- Couples a power-off brake's disc to the belt pulley of a small lift drive.
- Datum: the pulley's outer face, on its axis.
- Pulley shaft: a 10 mm spigot stands 1.5 mm proud of that face. Three M3 threads on a 21 mm circle lie in the shaft's flange, behind the pulley's 3 mm web.
- Brake disc: steel, 4 mm thick, with a 10 mm square hole of 2 mm corner radius. It sits 11.3 to 15.3 mm above the datum and must slide freely along the axis as the brake opens.
- Room: a 32 mm hole in a fixed plate from 2.5 mm up, and the brake's 16 mm bore from 7.3 mm up.
- Duty: 0.6 N m either way, up to 2,700 rpm, dry.
- Quantity: 20 a year.

The disc has to slide but not turn, so the hub ends in a square, 9.9 mm across in the disc's 10 mm hole. It runs to 17 mm, past the disc's far face at 15.3, so the disc can't ride off its end. Its 3 mm corner radii clear the disc's 2 mm ones and keep it 11.5 mm across, well inside the brake's bore.

The foot is a 30 mm flange, 3 mm thick, which passes the 32 mm hole with 1 mm all round. A 10 mm recess, 1.8 mm deep, centres it on the shaft's spigot without touching its end. Three countersunk M3 screws go through hub and pulley into the shaft. At 0.6 N m they share 57 N, which friction holds.

The torque is small, but a steel disc knocks on the flanks at each reversal, so the hub is 7075 and not softer 6061. It is turned from bar, and then the square is milled.

CAD program (OpenSCAD, mm):

```openscad
// Brake hub. Its square drives the brake's disc

$fn = 96;

SCREW = 3;
CLEAR = 3.4;
SHAFT_D = 10;
PULLEY_PCD = 21;
BRAKE_SQUARE = 10;

FLANGE_D = 30;
FLANGE_T = 3;
SHAFT_DEPTH = 1.8;
TOP = 17;
CORNER_R = 3;

eps = 0.01;

module bolt_circle(diameter, count) {
    for (k = [0 : count - 1])
        rotate([0, 0, 360 * k / count])
            translate([diameter / 2, 0, 0])
                children();
}

module rounded_square(size, radius) {
    offset(r = radius)
        square(size - 2 * radius, center = true);
}

// For the head of ISO 10642.
module countersunk(m, clear, thickness) {
    r = clear / 2;
    lead = (2.24 * m - clear) / 2;

    translate([0, 0, -eps])
        cylinder(h = thickness + 2 * eps, r = r);
    translate([0, 0, thickness - lead])
        cylinder(h = lead + eps, r1 = r, r2 = r + lead + eps);
}

difference() {
    union() {
        cylinder(h = FLANGE_T, d = FLANGE_D);
        translate([0, 0, FLANGE_T - eps])
            linear_extrude(height = TOP - FLANGE_T + eps)
                rounded_square(BRAKE_SQUARE - 0.1, CORNER_R);
    }

    translate([0, 0, -eps])
        cylinder(h = SHAFT_DEPTH + eps, d = SHAFT_D);

    bolt_circle(PULLEY_PCD, 3)
        countersunk(SCREW, CLEAR, FLANGE_T);
}
```
